Between the infeed slide and the setting slide of a grinding machine goes a plate that turns up to 5° each way to correct taper, and is then clamped. Datum: the pivot axis in the plate's underside, x along the setting slide, y back.

A 24.95 mm pin stands 20 mm up from the slide below, whose flat top reaches y ±180. Four M10 clamp screws rise from it at x ±30, y ±158. Two M8 screws push from left and right, at y 187.5 and 6 mm up. The upper slide, 284 wide, sits 37 mm up on a 60° dovetail, 16 high and 200 wide over its top; it covers x -58 to 217. A feed nut is held on the dovetail by M8 screws at x 100, y ±28.

Grinding pushes with 600 N along x, 137 mm up. Oil and splashed coolant. 120 a year.

The plate is a pivot, a clamp and a way in one, so I sand-cast it in grey iron and mill the underside and the dovetail parallel. Iron damps well and slides well against the upper slide. Fitting faces get 3 mm of stock.

The middle is 37 mm thick and 280 wide. Outside it, ledges of 12 mm reach to y ±172, so the clamp screws stand beside the upper slide and can be reached from above. Four curved slots, 11.5 mm wide, let the plate turn, and their ends stop it at 5°.

The pivot bore is 25 mm, with 0.05 mm of play on the pin. At the back a tongue 20 mm wide reaches to y 198, between the push screws. At a lever of 187.5 mm, one turn of an M8 screw moves the plate 1.25 / 187.5 rad, or 0.38°, which is fine enough to set taper.

The model, in FreeCAD:

```python
"""Swivel plate."""

import math

import FreeCAD as App
import Part
from FreeCAD import Vector

BOTH = (-1, 1)
DRAFT = 1.1
STOCK = 3
PIVOT_D = 25
SWIVEL_T = 37
LEDGE_T = 12
SWIVEL_X = (-60, 222)
SWIVEL_W = 172
UPPER_W = 140
WAY_INSET = 10
WAY_H = 16
WAY_SLOPE = math.tan(math.radians(30))
SWIVEL_WAY = 100
TONGUE = (10, 198)
SWIVEL = 5
CLAMP_R = 160
NUT_X = (85, 115)


def span(half, middle=0):
    return middle - half, middle + half


def block(xs, ys, zs):
    return Part.makeBox(
        *(abs(b - a) for a, b in (xs, ys, zs)), Vector(min(xs), min(ys), min(zs))
    )


def polygon_face(points):
    return Part.Face(Part.makePolygon(points + points[:1]))


def prism(xs, ys, start, end, r, grow=0):
    """A rectangle with corners of radius r, extruded upward; with draft it narrows toward the end."""
    height = end - start
    inset = height * math.tan(math.radians(DRAFT))
    x0, x1 = xs[0] - grow, xs[1] + grow
    y0, y1 = ys[0] - grow, ys[1] + grow

    # Two drafted slabs form a cross, and quarter cones fill its corners.
    slab_x = polygon_face([
        Vector(x0, y0 + r, start),
        Vector(x1, y0 + r, start),
        Vector(x1 - inset, y0 + r, end),
        Vector(x0 + inset, y0 + r, end),
    ]).extrude(Vector(0, y1 - y0 - 2 * r, 0))
    slab_y = polygon_face([
        Vector(x0 + r, y0, start),
        Vector(x0 + r, y1, start),
        Vector(x0 + r, y1 - inset, end),
        Vector(x0 + r, y0 + inset, end),
    ]).extrude(Vector(x1 - x0 - 2 * r, 0, 0))

    up = Vector(0, 0, 1)
    corners = []
    for x, y, angle in (
        (x1 - r, y1 - r, 0),
        (x0 + r, y1 - r, 90),
        (x0 + r, y0 + r, 180),
        (x1 - r, y0 + r, 270),
    ):
        center = Vector(x, y, start)
        corner = Part.makeCone(r, r - inset, height, center, up, 90)
        corner.rotate(center, up, angle)
        corners.append(corner)

    return slab_x.multiFuse([slab_y] + corners).removeSplitter()


def arc_slot(x, y, width, screw, angles, depth):
    """Slot about the origin, whose ends stop a screw at this point after these angles."""
    radius = math.hypot(x, y)
    spare = (width - screw) / 2 / radius
    a0 = math.atan2(y, x) + math.radians(angles[0]) + spare
    a1 = math.atan2(y, x) + math.radians(angles[1]) - spare
    middle = (a0 + a1) / 2
    inner, outer = radius - width / 2, radius + width / 2

    def polar(r, a, along=0):
        return Vector(
            r * math.cos(a) - along * math.sin(a), r * math.sin(a) + along * math.cos(a), 0
        )

    arcs = [
        Part.Arc(polar(outer, a0), polar(outer, middle), polar(outer, a1)),
        Part.Arc(polar(outer, a1), polar(radius, a1, width / 2), polar(inner, a1)),
        Part.Arc(polar(inner, a1), polar(inner, middle), polar(inner, a0)),
        Part.Arc(polar(inner, a0), polar(radius, a0, -width / 2), polar(outer, a0)),
    ]
    return Part.Face(Part.Wire([arc.toShape() for arc in arcs])).extrude(Vector(0, 0, depth))


def dovetail(half):
    """Section of a way that stands on z = 0."""
    foot = half - WAY_H * WAY_SLOPE
    return [(-foot, 0), (foot, 0), (half, WAY_H), (-half, WAY_H)]


SWIVEL_SCREWS = [(x * 30, y * (CLAMP_R - 2)) for y in BOTH for x in BOTH]
NUT_SCREWS = [(sum(NUT_X) / 2, s * 28) for s in BOTH]


def swivel_plate_casting():
    return (
        prism(SWIVEL_X, span(SWIVEL_W), -STOCK, LEDGE_T + STOCK, 6)
        .fuse(prism(span(TONGUE[0]), (UPPER_W, TONGUE[1]), -STOCK, LEDGE_T + STOCK, 3))
        .fuse(prism(SWIVEL_X, span(UPPER_W + 5), LEDGE_T + STOCK, SWIVEL_T + STOCK, 4, -2))
        .fuse(prism(SWIVEL_X, span(SWIVEL_WAY + 10), SWIVEL_T + STOCK, SWIVEL_T + WAY_H + STOCK, 3, -7))
        .removeSplitter()
    )


plate = swivel_plate_casting().cut(block(span(300), span(200), (-5, 0)))

# Mills the shoulders and the dovetail of a casting.
plate = plate.cut(block(span(300), span(300), (SWIVEL_T, SWIVEL_T + 50)))
way = polygon_face(
    [Vector(SWIVEL_X[0] + WAY_INSET, y, SWIVEL_T + z) for y, z in dovetail(SWIVEL_WAY)]
).extrude(Vector(SWIVEL_X[1] - SWIVEL_X[0] - 2 * WAY_INSET, 0, 0))
plate = plate.fuse(way)

for side in BOTH:
    plate = plate.cut(block(span(300), (side * UPPER_W, side * 200), (LEDGE_T, 60)))

plate = plate.cut(Part.makeCylinder(PIVOT_D / 2, 60))

for x, y in SWIVEL_SCREWS:
    plate = plate.cut(arc_slot(x, y, 11.5, 10, span(SWIVEL), LEDGE_T))

# Blind M8 threads, with the tap drill's hole under them.
for d, depth in ((8, 17), (6.8, 17 + 2.5 * 1.25)):
    for x, y in NUT_SCREWS:
        plate = plate.cut(
            Part.makeCylinder(d / 2, depth, Vector(x, y, SWIVEL_T + WAY_H - depth))
        )

result = plate.removeSplitter()
Part.show(result)
```
